We need the lower half of the clamp that holds the work lamp on a hoist boom. Take the boom's axis as datum. The boom is a painted steel tube, 25.4 mm across. The upper half is already fixed: 24 mm long, with its flat underside 1 mm above the axis. In that underside are two pilot holes, 3.3 mm across and 11 deep, 18 mm to either side of the axis at mid-length. They take 4.2 x 19 mm pan-head tapping screws with 8 mm heads, driven from below.

The lamp weighs 105 g and its middle sits about 40 mm above the axis. It must not creep round the tube when the boom is knocked. Foam grips leave 38 mm of bare tube. Expect oil and damp. Quantity: 50 a year.

The lamp's moment is tiny, about 1 N × 40 mm = 0.04 N m, so grip matters more than strength. At 50 a year a PETG print needs no tool. It is printed standing on its end, so the layers run round the boom and the pull of the screws stays within them.

The bore is the tube's own 25.4 mm. The cap's top faces stop 1 mm below the axis, which leaves 2 mm between the halves; without that gap they would meet before they gripped. Under the tube the wall is 5.3 mm. The ears are 8 mm thick with 4.5 mm clearance holes, so a 19 mm screw passes 8 mm of ear and 2 mm of gap and bites 9 mm into the 11 mm pilot. The cap is 24 mm long, like the upper half, and 46 mm wide, which leaves 5 mm from each hole's centre to the edge.

The screw heads reach in to 18 − 4 = 14 mm from the axis. Flanks at 14 mm would leave them no clearance, and a slightly full print would keep a head from seating. So the flanks under the ears stand at 13.5 mm; that gives the heads 0.5 mm, and still leaves 3.5 mm of wall between the bore and the corner under each ear.

CAD program (build123d, mm):

```python
"""Clamp cap."""

import math
from collections import namedtuple
from build123d import *

X, Y, Z = Vector(1, 0, 0), Vector(0, 1, 0), Vector(0, 0, 1)
SIDE = Plane(origin=(0, 0, 0), x_dir=X, z_dir=-Y)  # sketches in (x, z)
BOTH = (-1, 1)
CUT = Mode.SUBTRACT
PITCH = {3: 0.5, 4: 0.7, 5: 0.8, 6: 1, 8: 1.25, 10: 1.5, 12: 1.75}
CLEAR = {3: 3.4, 4: 4.5, 5: 5.5, 6: 6.6, 8: 8.4}
BOOM_D = 25.4
BOOM_CLAMP_W = 24
SADDLE_HALF = 23
SADDLE_SCREW = 18
Bore = namedtuple("Bore", "at along d depth kind blind mouth", defaults=("drill", False, 0))  # kind: drill, tap, ream, bore or flat
Turn = namedtuple("Turn", "start end into out radius")


def turns(points, radii):
    """The arcs that round the inner corners of a line."""
    points, out = [Vector(p) for p in points], []
    for a, b, c, r in zip(points, points[1:], points[2:], radii):
        u, v = (b - a).normalized(), (c - b).normalized()
        back = r * math.tan(math.radians(u.get_angle(v)) / 2)
        out.append(Turn(b - u * back, b + v * back, u, v, r))
    return out


def joined(start, bends, end):
    edges, here = [], Vector(start)
    for t in bends:
        if (t.start - here).length > 1e-6:
            edges.append(Edge.make_line(here, t.start))
        if t.radius:
            edges.append(Edge.make_tangent_arc(t.start, t.into, t.end))
        here = t.end
    return Wire(edges + ([Edge.make_line(here, end)] if (Vector(end) - here).length > 1e-6 else []))


def outline(corners):
    """A sketch through corners (u, v), or (u, v, radius) where they are rounded."""
    points = [c[:2] for c in corners]
    bends = turns([points[-1], *points, points[0]], [c[2] if len(c) > 2 else 0 for c in corners])
    return Face(joined(bends[-1].end, bends, bends[-1].end))


def pad(plane, sketch, start, end, mode=Mode.ADD):
    face = outline(sketch) if isinstance(sketch, list) else sketch
    extrude(plane.offset(start) * face, end - start, dir=plane.z_dir, mode=mode)


def boss(at, along, d, length, mode=Mode.ADD):
    add(Solid.make_cylinder(d / 2, length, Plane(at, z_dir=along)), mode=mode)


def spin(profile, plane=Plane.XY, mode=Mode.ADD):
    """Revolves corners (radius, z) about the plane's normal."""
    revolve(plane.location * (SIDE * outline(profile)), Axis(plane.origin, plane.z_dir), mode=mode)


def pilot_depth(hole):
    return hole.depth + 3 * PITCH[hole.d]


def drill(holes):
    for h in holes:
        r, sink = h.d / 2, max(h.mouth - h.d, 0) / 2
        profile = [(0, 0), *([(r + sink, 0)] if sink else []), (r, sink), (r, h.depth)]
        if h.kind == "tap" and h.blind:
            core = (h.d - PITCH[h.d]) / 2
            profile += [(core, h.depth), (core, pilot_depth(h)), (0, pilot_depth(h) + 0.6 * core)]
        else:
            profile += [(0, h.depth + 0.3 * h.d * (h.blind and h.kind == "drill"))]
        spin(profile, Plane(h.at, z_dir=h.along), CUT)


w = BOOM_CLAMP_W / 2
with BuildPart() as part:
    # The flanks, at 13.5, clear the screw heads by 0.5
    pad(Plane.YZ, [(-SADDLE_HALF, -1), (-SADDLE_HALF, -9, 2), (-13.5, -9), (-13.5, -18, 8), (13.5, -18, 8), (13.5, -9), (SADDLE_HALF, -9, 2), (SADDLE_HALF, -1)], -w, w)
    boss((-w, 0, 0), X, BOOM_D, 2 * w, CUT)
    drill([Bore((0, s * SADDLE_SCREW, -1), -Z, CLEAR[4], 8) for s in BOTH])

result = part.part
```
